Please design the lid over the battery bay of a low driverless vehicle. People will step on it: take 800 N from one foot. Datum is the bay's centre, x across, y along, top face flush with the neighbouring decks. It rests on two side flanges whose tops lie 2 mm below that face and whose inner edges are at x = ±175.5. They hold M5 nuts at x = ±185, y = ±100. Flank skins stand at x = ±208.5 and the decks begin at y = ±133. Two steel box tubes, 346 × 40 × 20 mm with 1.5 mm walls, will be welded beneath at y = ±72, lying across. The lead batteries below give off a little gas, and the lid must come off without finger gaps at its edge. We need 100 a year; our deburring drum takes pieces up to 300 mm.

The flanges leave 2 mm for the lid, so it is a flat 2 mm sheet of DC01, laser-cut. At 100 a year a pressed lid with its own stiffening would not repay a tool; the welded tubes do that work. A foot over one tube gives 800 × 351 / 4 = 70,200 N mm, or about 64 MPa in a tube with a section modulus of 1,100 mm³, without counting the sheet's help.

The sheet measures 416 × 264 mm. That leaves 0.5 mm to each skin and 1 mm to each deck, with 2 mm corner radii. Four 5.5 mm holes take the M5 screws.

Two 6 mm holes at x = ±108 let a hook lift the lid and also vent the bay. They lie on the centreline, clear of both tubes.

At 416 mm it is too long for the drum, so its edges are chamfered on both faces before the tubes are welded on and the whole is powder coated.

The part in build123d (millimetres):

```python
"""Battery hatch."""

from build123d import *

HALF_WIDTH = 210
SKIN_T = 1.5
DECK_T = 2
HATCH_S = 132
SEAM = 1
HATCH_SCREWS = [(x, y) for x in (-185, 185) for y in (-100, 100)]
HATCH_HOLE_X, HATCH_HOLE_D = 108, 6  # a hook lifts the hatch by them, and they vent the batteries
SIDE_X = HALF_WIDTH - SKIN_T
CLEARANCE = {3: 3.4, 4: 4.5, 5: 5.5, 6: 6.6, 8: 9}  # ISO 273
BASE = (Align.CENTER, Align.CENTER, Align.MIN)
CENTRE = [(0, 0)]


def pair(x, y=0):
    return [(-x, y), (x, y)]


def boss(d, z0, z1, spots=CENTRE, on=Plane.XY, mode=Mode.ADD):
    """Cylinders on the piece being built, from z0 to z1 along the plane's normal."""
    with Locations(*[on.location * Pos(x, y, z0) for x, y in spots]):
        Cylinder(d / 2, z1 - z0, align=BASE, mode=mode)


def bore(d, z0, z1, spots=CENTRE, on=Plane.XY):
    boss(d, z0, z1, spots, on, Mode.SUBTRACT)


def block(width, depth, z0, z1, spots=CENTRE, on=Plane.XY, radius=0, mode=Mode.ADD):
    """Rectangular pads on the piece being built, with rounded upright edges if a radius is given."""
    with BuildSketch(on.offset(z0)) as outline:
        with Locations(*spots):
            RectangleRounded(width, depth, radius) if radius else Rectangle(width, depth)
    extrude(outline.sketch, z1 - z0, dir=on.z_dir, mode=mode)


with BuildPart() as hatch:
    block(2 * SIDE_X - SEAM, 2 * HATCH_S, 0, DECK_T, radius=2)
    bore(CLEARANCE[5], 0, DECK_T, HATCH_SCREWS)
    bore(HATCH_HOLE_D, 0, DECK_T, pair(HATCH_HOLE_X))

result = hatch.part
```
